This lower housing of a 2 kg mains bench heater, 8,000 a year, encloses the electrics, carries the upper housing plus 10 N, and is wiped with water or ethanol. Heights are from the bench, angles from the front towards the right, x right and y rearward from the axis: the upper housing's skirt, bore 198.4 mm, has Ø4 holes at 60, 180 and 300°, height 83.2, and its shoulder sits at 86.9; feet 17.5 high take M4 screws at radius 84, at 45, 165 and 285°. The wall holds an M8 control at 0° with a Ø2.6 lug 10 below it, M10 lamps at ±29° (all at 51.5), and an M12 cord gland at 185° and M12 fuse holder at 210° (both at 50), the latter with a Ø2 key 6 above centre; the floor holds a circuit board on M3 screws at x 20.5 and 71.5, y ±37.5, M4 earth studs at (-2, 52) and (26, 57), and passes a Ø9 drain sleeve on the axis.

The pan must be stiff, earthed and cheap at 8,000 a year, so I draw it from 0.8 mm DC01. The blank is √(197.4² + 4 × 197.4 × 69.4) = 306 mm, a draw ratio of 1.55, which one stroke manages.

- **Outside, Ø197.4:** leaves 0.5 mm a side in the skirt before coating.
- **Rim at 86.9:** carries the upper housing on its edge, so the screws take no weight while it stands. Their Ø2.2 pilot holes let ST2.9 screws form their own thread.
- **Floor underside at 17.5:** sits on the feet; the corner radius is 5.5 mm.
- **Panel holes:** 0.4 mm over each thread, lug and key, pierced after drawing so that they stay round.
- **Drain hole, Ø12:** clears the sleeve by at least 1.5 mm all round.

The floor also has 24 vents of Ø4. Powder coat covers the steel, but the earth studs' seats are masked to bare metal.

The part in CadQuery (millimetres):

```python
"""Base pan."""

import math

import cadquery as cq

SHEET = 0.8
PAN_R, PAN_Z, PAN_CORNER = 98.7, 17.5, 5.5
PAN_RIM_Z = 86.9  # the shell's shoulder rests on the coated rim with the screw holes in line
SCREW_BEARINGS, SCREW_Z = (60, 180, 300), 83.2
M3_CLEAR, M4_CLEAR = 3.4, 4.5
PILOT_HOLE = 2.2
FOOT_BEARINGS, FOOT_CIRCLE_R = (45, 165, 285), 84
VENT_D, VENT_CIRCLE_R, VENTS = 4, 73, 24  # vents in the floor
CONTROL_Z, LAMP_BEARINGS = 51.5, (-29, 29)
LAMP_THREAD = 10
BUSH_D = 8
POT_LUG_Y = -10
POT_LUG_D = 2.6
HOLE_PLAY = 0.4
REAR_Z = 50
GLAND_BEARING = 185
FUSE_BEARING = 210
REAR_THREAD = 12
FUSE_KEY_D = 2
DRAIN_FLOOR_HOLE = 12
BOARD_X = 46
BOARD_L = 60
BOARD_W = 84
BOARD_INSET = 4.5
BOARD_HOLES = [(i * (BOARD_L / 2 - BOARD_INSET), j * (BOARD_W / 2 - BOARD_INSET)) for i in (-1, 1) for j in (-1, 1)]
STANDOFFS = [(BOARD_X + x, y) for x, y in BOARD_HOLES]
EARTH_STUDS = [(-2, 52), (26, 57)]  # for the cord, and for the link to the top half


def radial(bearing, r, z):
    """A place on a wall: its z points outward, its y up."""
    s, c = math.sin(math.radians(bearing)), math.cos(math.radians(bearing))
    return cq.Workplane(cq.Plane(origin=(r * s, -r * c, z), xDir=(c, s, 0), normal=(s, -c, 0)))


FEET = [(FOOT_CIRCLE_R * math.sin(math.radians(b)), -FOOT_CIRCLE_R * math.cos(math.radians(b))) for b in FOOT_BEARINGS]
LAMP_HOLES = [(b, CONTROL_Z, LAMP_THREAD + HOLE_PLAY) for b in LAMP_BEARINGS]
WALL_HOLES = [*((b, SCREW_Z, PILOT_HOLE) for b in SCREW_BEARINGS), *LAMP_HOLES, (0, CONTROL_Z, BUSH_D + HOLE_PLAY), (0, CONTROL_Z + POT_LUG_Y, POT_LUG_D + HOLE_PLAY),
              *((b, REAR_Z, REAR_THREAD + HOLE_PLAY) for b in (GLAND_BEARING, FUSE_BEARING)), (FUSE_BEARING, REAR_Z + REAR_THREAD / 2, FUSE_KEY_D + HOLE_PLAY)]

# a round pressing
pan = (
    cq.Workplane("XZ")
    .moveTo(0, PAN_Z)
    .lineTo(PAN_R - PAN_CORNER, PAN_Z)
    .tangentArcPoint((PAN_R, PAN_Z + PAN_CORNER), relative=False)
    .lineTo(PAN_R, PAN_RIM_Z)
    .lineTo(PAN_R - SHEET, PAN_RIM_Z)
    .lineTo(PAN_R - SHEET, PAN_Z + PAN_CORNER)
    .tangentArcPoint((PAN_R - PAN_CORNER, PAN_Z + SHEET), relative=False)
    .lineTo(0, PAN_Z + SHEET)
    .close()
    .revolve(360, (0, 0), (0, 1))
)

for b, z, d in WALL_HOLES:
    pan = pan.cut(radial(b, PAN_R, z).circle(d / 2).extrude(4, both=True))

floor = cq.Workplane("XY", origin=(0, 0, PAN_Z))
pan = (
    pan.cut(floor.pushPoints(FEET + EARTH_STUDS).circle(M4_CLEAR / 2).extrude(SHEET))
    .cut(floor.pushPoints(STANDOFFS).circle(M3_CLEAR / 2).extrude(SHEET))
    .cut(floor.polarArray(VENT_CIRCLE_R, 180 / VENTS, 360, VENTS).circle(VENT_D / 2).extrude(SHEET))
    .cut(floor.circle(DRAIN_FLOOR_HOLE / 2).extrude(SHEET))
)

result = pan
```
